A small hook keeps a breaker's mechanism loaded until a fault. It is carried by a moulded trip bar, and must stay fixed in it. Take the bar's axis as datum, x toward the load end, z toward the operator.

The hook holds down a hardened lever 3.04 mm thick, whose end is at x 0 and whose top is at z 16.5. The lever pushes up with as much as 400 N. To release it, the bar turns 8°, which carries the hook toward the load end. On reset the lever's end comes down from above and must push the hook aside by itself, then be caught again.

The bar's body offers room from x -5.7 to 9.7 and from z -5.2 to 6.7. The bar is turned by a small solenoid, so the lever's push should hardly turn it. Each panelboard takes two, or 8,000 a year.

The hook must hold 400 N yet slide off easily, thousands of parts alike. I blank it from 3.04 mm C45 steel, harden it to 50 HRC against wear, and grind the holding face.

That face lies at z 16.5 and overlaps the lever by 1.5 mm. Turning the bar 8° moves it 16.5 × sin 8° = 2.3 mm, so it clears with 0.8 mm to spare. The overlap is almost straight above the axis: the lever pushes at most 1.5 mm off it and hardly turns the bar.

The shank is 6 mm wide and stands beside the lever's end. The load is about 4.5 mm off its middle, which gives 400 × 4.5 / 18.2 = 99 MPa in bending and 22 MPa in tension, 121 MPa in all.

Above the face, a sloping nose lets the returning lever push the hook aside. The foot widens from 6 to 9.75 mm inside the moulding, so the pull cannot draw it out.

The model, in build123d:

```python
"""Large latch. Its ground face hooks over the end of the lever, here called the cradle, and its ramp lets that end back in. The flared foot keys it into the trip bar."""

from math import dist, radians, sin
from types import SimpleNamespace as Sizes
from build123d import *

INCH = 25.4
MODULE = 1.375 * INCH
SIDES = (-1, 1)
DECK_T = 9.53
LINER_T = 0.25
TRIP_BAR = (25, 18)
CRADLE_TIP = (25, 29)
BRIDGE = 35
LATCH_BITE = 1
LATCH_BACK = 29.5
LEVER_T = 3.5
SPRING_TILT = 9.5
RECOCKED = 16
THROW = 16.5
CAM_W = 2.6
PLAY = 0.1
FACE_D = 267  # the breakers' faces stand just proud of their covers
LUG_TIER = 31.75


class Frame(Sizes):
    """One size of three-pole breaker: X from line to load end with 0 at the handle, Z from its back."""

    def __init__(self, **sizes):
        super().__init__(**sizes)
        self.poles = (self.pitch, 0, -self.pitch)
        self.walls = [s * self.pitch / 2 for s in SIDES]
        self.parting = self.axis + TRIP_BAR[1] * self.k
        self.strap_top, self.load_top = self.floor + self.strap_t, self.floor + self.load_t
        self.lever_top = self.parting + (LEVER_T * self.k if self.sensor else 0)
        self.reset = RECOCKED if self.sensor else THROW
        self.inside = self.pitch + self.chamber
        self.cams = [s * (self.cheek + self.sheet + 0.2 + CAM_W * self.k / 2) for s in SIDES]
        self.trip_seat = ((TRIP_BAR[0] + self.trip_arm) * self.k, 1.9 * self.k - self.inside)
        self.back = FACE_D - self.depth
        self.deck = self.back - LINER_T - DECK_T
        self.spring_reach = BRIDGE - (self.main_spring[0] / 2 * sin(radians(SPRING_TILT)) + PLAY) / self.k

    def point(self, p, y=0):
        return p[0] * self.k, y, self.axis + p[1] * self.k

    def scaled(self, origin, *points):
        return [((x - origin[0]) * self.k, (z - origin[1]) * self.k) for x, z in points]


LARGE = Frame(
    name="Large", amps=800, k=1.5, pitch=2 * MODULE, width=209, depth=140, ends=(-205, 201), cavity=(-124, 123), chamber=30, pocket=28.5,
    wall=5, floor=13, axis=51, shield=46, handle_w=52, bosses=[(-76, 35), (47, 45), (140, 35)], boss=12.5, case_screw=(4.8, 25), screw_seat=12,
    mount=186, mount_screw=(6, 100), sheet=2.66, yoke_t=3.04, link=3.04, pin=6, cheek=20.5, housing=17.5, frame_screw=(5, 10),
    pins=dict(frame=45, yoke=55, knee=40, link=8, arm=35), trunnion=10, anchor=-10, peg=10.5, wipe=2.1,
    main_spring=(15.3, 2.8), spring_y=12.4, contact_spring=(16, 3, 21), trip_spring=(5, 0.5, 14), trip_arm=10,
    terminal=-178, bolt=12, bolt_length=35, block=(38.1, 44.45), strap_t=12.7, load_t=12.7, line_w=44.45, load_w=44.45, shunt=(34, 10, 2), loop=(46, 51), weld=57,
    contact=-66, tip=(20, 24, 3), arm_t=25, fingers=(0,), lug_x=148, lug=(2 * LUG_TIER, 54, 88), bore=22, wire_screw=20, lug_bolt=(10, 35),
    chute=26.5, chute_end=-58, chute_top=106, plate_t=2.66, plate_z=30.5, plate_pitch=5.5, notch=-84,
    sensor=Sizes(x=92, bar=44.45, stack=26, limb=7.5, window=32, coil=16, leads=(140, 110, 105)), partition=(57.8, 61.2),
    levers=[(78, 0), (66, -32), (78, -58)], bail=26.6, kick=35, button_d=7, board_rests=[(83, 14.5), (114, -18)])


def outline(points, radius=0, sharp=()):
    """A polygon whose corners are rounded, but for those in sharp."""
    area = sum(a[0] * b[1] - b[0] * a[1] for a, b in zip(points, [*points[1:], points[0]]))
    with BuildSketch() as sketch:
        Polygon(*(points if area > 0 else points[::-1]), align=None)
        if radius:
            fillet(corners(sketch, sharp), radius)
    return sketch.sketch


def corners(sketch, but=()):
    """The vertices at which a sketch's edges meet at an angle."""
    ends = [(edge @ end, edge % end) for edge in sketch.edges() for end in (0, 1)]
    found = []
    for vertex in sketch.vertices():
        a, b = (way for point, way in ends if (point - Vector(vertex)).length < 0.001)
        if a.cross(b).length > 0.01 and all(dist((vertex.X, vertex.Y), point) > 0.001 for point in but):
            found.append(vertex)
    return found


f = LARGE
stock = 0

(x, z), nose, foot = CRADLE_TIP, CRADLE_TIP[0] - LATCH_BITE, TRIP_BAR[1] - 2
face = f.scaled(TRIP_BAR, (nose, z - stock / f.k), (x + 0.5, z - stock / f.k))
shank = [(x + 0.5, foot + 4), (x - 1, foot + 2), (x - 1, foot), (LATCH_BACK + 1, foot), (LATCH_BACK + 1, foot + 2), (LATCH_BACK, foot + 4)]
with BuildPart() as latch:
    hook = f.scaled(TRIP_BAR, *shank, (LATCH_BACK, z + 4), (x + 1.5, z + 4), (nose, z + 0.8))
    extrude(Plane.XZ * outline(face + hook, f.link / 2, face), f.link / 2, both=True)

result = latch.part
```
